In a desktop printer a small waste-ink pump has to stand on the steel floor plate with its axis level, 35 mm above the plate. Taking the pump's flange as x = 0 and its axis as y = 0, the floor has two 3.4 mm holes at x -13, y ±23, which can only be reached from below; the flange is an upright strip 56 x 12 mm with two M3 clearance holes 24 mm above and below the axis, screwed from the front, and a motor 27.6 mm across runs 42 mm back from it. The pump weighs 110 g and hums a little, the floor ends at y -34, there are 85 mm of height, and we build 200 printers a year with one pump each.

The pump needs an upright face and the floor a flat one, so this is one bend in 1.5 mm steel, laser-cut and zinc-plated. The load is about 1 N, so the fixings set the size. The foot runs back under the motor, which clears it by nearly 20 mm, so it takes up no floor ahead of the flange.

No hand gets behind either face once the pump is in. All four fixing holes are therefore 4.2 mm, for pressed-in M3 nuts: the floor's screws come up from below and the pump's from the front. Each outer nut has 7 mm from its centre to the edge, which makes the foot 20 mm deep and 60 wide and the upright 66 high. The 29 mm hole passes the motor with 0.7 mm all round and leaves 7.4 mm of metal to the nut holes above and below it.

CAD program (build123d, mm):

```python
"""Pump bracket."""

from build123d import *

CLINCH_HOLE = 4.2
WALL = 1.5
PUMP_RISE = 35
PUMP_SCREWS = [(-24, 0), (24, 0)]
PUMP_FEET = [(-13, -23), (-13, 23)]
PUMP_BRACKET = (20, 60, 66)
UP = (0, 0, 1)
RIGHT = (1, 0, 0)
UNDER = (Align.CENTER, Align.CENTER, Align.MAX)
CUT = Mode.SUBTRACT


def level(spots, z, x=0, y=0):
    """A flat pattern about (x, y), at the height z."""
    return [(x + s[0], y + s[1], z) for s in spots]


def facing(spot, way):
    return Location(Plane(spot, z_dir=way))


def drill(spots, d, depth, face=UP):
    """Plain holes into the face that looks that way."""
    with Locations(*[facing(s, face) for s in spots]):
        Cylinder(d / 2, depth, align=UNDER, mode=CUT)


def folded(path, t, *radii):
    """The section of a bent sheet: the metal lies left of the path. One inside radius for all bends, or one for each."""
    near = [Vector(p) for p in path]
    sides = [Vector(a.Y - b.Y, b.X - a.X).normalized() for a, b in zip(near, near[1:])]
    far = [p + (a + b) * (t / (1 + a.dot(b))) for p, a, b in zip(near, sides[:1] + sides, sides + sides[-1:])]
    with BuildSketch() as section:
        Polygon(*near, *far[::-1], align=None)
        for p, q, a, b, r in zip(near[1:], far[1:], sides, sides[1:], radii * len(path)):
            inside, outside = (q, p) if a.cross(b).Z > 0 else (p, q)
            fillet(section.vertices().sort_by_distance(inside)[0], r)
            fillet(section.vertices().sort_by_distance(outside)[0], r + t)
    return section.sketch


foot, wide, high = PUMP_BRACKET
with BuildPart() as bracket:
    extrude(Plane.XZ * folded([(-foot, 0), (0, 0), (0, high)], WALL, WALL), wide / 2, both=True)
    drill(level(PUMP_FEET, WALL), CLINCH_HOLE, WALL)
    drill([(0, 0, PUMP_RISE)], 29, WALL, RIGHT)
    drill([(0, 0, PUMP_RISE + z) for z, _ in PUMP_SCREWS], CLINCH_HOLE, WALL, RIGHT)

result = bracket.part
```
